Discs in a lathe chuck are pressed back onto fixed rests by fingers. This is one such rest, used at two stations.

Positions are radial from the spindle axis and forward from the chuck's face.
- Pocket in the front ring: 44 mm wide with R5 corners, 6 mm deep, inner wall at radius 62 mm, open outward; the ring ends at 79.3 mm.
- Two M5 countersunk screws, 14.5 mm either side of the centre line, at radius 70.7 mm.
- Rest plane 46 mm ahead of the face, level with the other rests within 0.02 mm.
- The finger's claw presses opposite, on a 14 mm length centred anywhere from radius 65.5 to 75 mm, with up to 11.8 kN.
- Forged, scaly work, chips and coolant; 80,000 cycles a year.
- Quantity: 240 a year.

The rest must not wear or dent under rough forgings, and it must be ground level with its neighbours. That points to tool steel O1, milled, hardened and ground to height.

A 12 mm wide post stands on a foot with two ears, so both screws can be reached from the front beside it. The foot is 43.7 mm wide, 0.15 mm clear of the pocket on each side.

The claw can reach in to radius 58.5, while the pocket starts at 62. The post therefore leans inward between 24 and 34 mm of height, and its face runs from radius 60.3 to 79. All claw centres lie over it. Least face lies under the claw when it is centred at radius 75: 11 mm of its length, by 11.2 mm between the chamfers. Those 123 mm² take 11.8 kN at 96 MPa.

The corner between post and foot has a 1 mm radius, because a sharp one could crack in the quench.

CAD program (CadQuery, mm):

```python
"""Short pad."""

import math

import cadquery as cq

BREAK = 0.5  # lead-in chamfer
CLEAR = {4: 4.5, 5: 5.5, 6: 6.6, 8: 9, 12: 13.5, 16: 17.5, 20: 21}  # clearance holes
SINK_D = 11.4  # countersink for ISO 10642 M5
PAD_W, PAD_Z, PAD_IN, PAD_OUT = 12, 46, 62, 79
FOOT_W, FOOT_CORNER, PAD_SCREW_X, PAD_SCREW_Y = 44, 5, 14.5, 70.7
FOOT_BACK = -6
FOOT_GAP = 0.15
SHORT_PAD_IN, SHORT_PAD_RISE = 60.3, (24, 34)
PAD_BLEND, PAD_EDGE, PAD_EDGE_Z = 7, 0.4, 3
PAD_ROOT = 1  # a sharp root would crack in the quench
PAD_SCREWS = [(-PAD_SCREW_X, PAD_SCREW_Y), (PAD_SCREW_X, PAD_SCREW_Y)]

inner = SHORT_PAD_IN
rise = SHORT_PAD_RISE
back = PAD_IN + FOOT_GAP

foot = (
    cq.Workplane("XY")
    .center(0, (back + PAD_OUT) / 2)
    .rect(FOOT_W - 2 * FOOT_GAP, PAD_OUT - back)
    .extrude(FOOT_BACK)
    .edges("|Z")
    .fillet(FOOT_CORNER)
)

half = PAD_W / 2
arc_x = half + PAD_ROOT * (1 - math.sqrt(0.5))
arc_z = PAD_ROOT * (1 - math.sqrt(0.5))
root = (
    cq.Workplane("XZ", origin=(0, back, 0))
    .moveTo(-half - PAD_ROOT, 0)
    .lineTo(half + PAD_ROOT, 0)
    .threePointArc((arc_x, arc_z), (half, PAD_ROOT))
    .lineTo(half, PAD_EDGE_Z)
    .lineTo(-half, PAD_EDGE_Z)
    .lineTo(-half, PAD_ROOT)
    .threePointArc((-arc_x, arc_z), (-half - PAD_ROOT, 0))
    .close()
    .extrude(back - PAD_OUT)
)

post = (
    cq.Workplane("YZ")
    .polyline([
        (inner + BREAK, PAD_Z),
        (inner, PAD_Z - BREAK),
        (inner, rise[1]),
        (back, rise[0]),
        (back, 0),
        (PAD_OUT, 0),
        (PAD_OUT, PAD_Z),
    ])
    .close()
    .extrude(PAD_W / 2, both=True)
    .edges(cq.selectors.NearestToPointSelector((0, back, rise[0])))
    .fillet(PAD_BLEND)
    .faces("|X")
    .edges()
    .chamfer(PAD_EDGE)
)

result = (
    foot.union(root)
    .union(post)
    .copyWorkplane(cq.Workplane("XY"))
    .pushPoints(PAD_SCREWS)
    .cskHole(CLEAR[5], SINK_D, 90)
)
```
